On a classroom robot, a servo turns a sonar head from side to side. This part joins the head to the servo's arm. Datum: the turning axis at the arm's top face, x towards the sonar's front.
- Servo arm: flat, lying across x, with 2.2 mm holes at y ±12.
- The arm's centre screw has a head 4 mm wide and 1.6 mm high on the axis. It is driven from above once the head is mounted.
- Sonar circuit board: upright, 1.6 mm thick, front face at x 10, ending below in a tongue 9 mm wide and 1.6 mm long with a shoulder on each side.
- The head weighs 13 g in all, turns 180 degrees at up to 500 degrees/s, and takes a 60 g vertical shock.
- Make 3,000 a year.

The upright board can be soldered straight to this part if it has copper lands, which saves brackets and screws. So it is a plate of 1.6 mm FR4 with a routed outline.

A slot 1.9 x 10.3 mm takes the tongue. It has 0.15 mm of room on each face, and length to spare for the router's rounded ends. The tongue fills the plate's full thickness. The shoulders stand on the plate beside the slot, so the shock of 0.013 x 9.81 x 60 = 7.7 N bears mainly on laminate and not on solder.

A 6.5 mm hole on the axis clears the centre screw's head by 1.25 mm all round, so the head comes off with one screw. Two 2.2 mm holes match the arm.

The plate is 34.4 mm wide over the arm and narrows to 21 mm at the front. Two slots, 9 x 2.4 mm, lie behind the axis.

The part in FreeCAD (millimetres):

```python
"""Head base."""

import FreeCAD as App
import Part
from FreeCAD import Vector

SIDES = (-1, 1)  # right, left
M2_HOLE = 2.2
BOARD = 1.6
HORN_SCREW_Y = 12
BASE_BACK, BASE_STEP, BASE_FRONT, BASE_W, BASE_NOSE_W, BASE_R, BASE_BORE = -10.5, 7, 13.5, 34.4, 21, 2.5, 6.5
BASE_SLOT_X, BASE_SLOT_Y, BASE_SLOT_L, BASE_SLOT_W = -7.3, 10.5, 9, 2.4
HEAD_FACE_X, TONGUE_W, TONGUE_PLAY = 10, 9, 0.3  # the neck's shoulders stand on the base plate


def round_corners(plate, radius):
    """Rounds all upright edges of a plate."""
    return plate.makeFillet(radius, [e for e in plate.Edges if e.BoundBox.ZLength > BOARD / 2])


def tongue_slot(wide):
    """For a tongue of board that lies along y, with room for the router at its ends."""
    length, width = BOARD + TONGUE_PLAY, wide + TONGUE_PLAY + 1
    return round_corners(Part.makeBox(length, width, BOARD, Vector(-length / 2, -width / 2, 0)), 0.5)


def long_slot(x, y, length, width):
    """A slot with round ends that lies along y."""
    r = width / 2
    h = length / 2 - r
    wire = Part.Wire([
        Part.LineSegment(Vector(x + r, y - h, 0), Vector(x + r, y + h, 0)).toShape(),
        Part.Arc(Vector(x + r, y + h, 0), Vector(x, y + h + r, 0), Vector(x - r, y + h, 0)).toShape(),
        Part.LineSegment(Vector(x - r, y + h, 0), Vector(x - r, y - h, 0)).toShape(),
        Part.Arc(Vector(x - r, y - h, 0), Vector(x, y - h - r, 0), Vector(x + r, y - h, 0)).toShape(),
    ])
    return Part.Face(wire).extrude(Vector(0, 0, BOARD))


slot = tongue_slot(TONGUE_W)
base = Part.makeBox(BASE_STEP - BASE_BACK, BASE_W, BOARD, Vector(BASE_BACK, -BASE_W / 2, 0))
nose = Part.makeBox(BASE_FRONT - BASE_BACK, BASE_NOSE_W, BOARD, Vector(BASE_BACK, -BASE_NOSE_W / 2, 0))
base = round_corners(base.fuse(nose).removeSplitter(), BASE_R)

base = base.cut(slot.translated(Vector(HEAD_FACE_X - BOARD / 2, 0, 0)))
for s in SIDES:
    base = base.cut(long_slot(BASE_SLOT_X, s * BASE_SLOT_Y, BASE_SLOT_L, BASE_SLOT_W))
for x, y, d in [(0, 0, BASE_BORE)] + [(0, s * HORN_SCREW_Y, M2_HOLE) for s in SIDES]:
    base = base.cut(Part.makeCylinder(d / 2, BOARD, Vector(x, y, 0)))

result = base
Part.show(result)
```
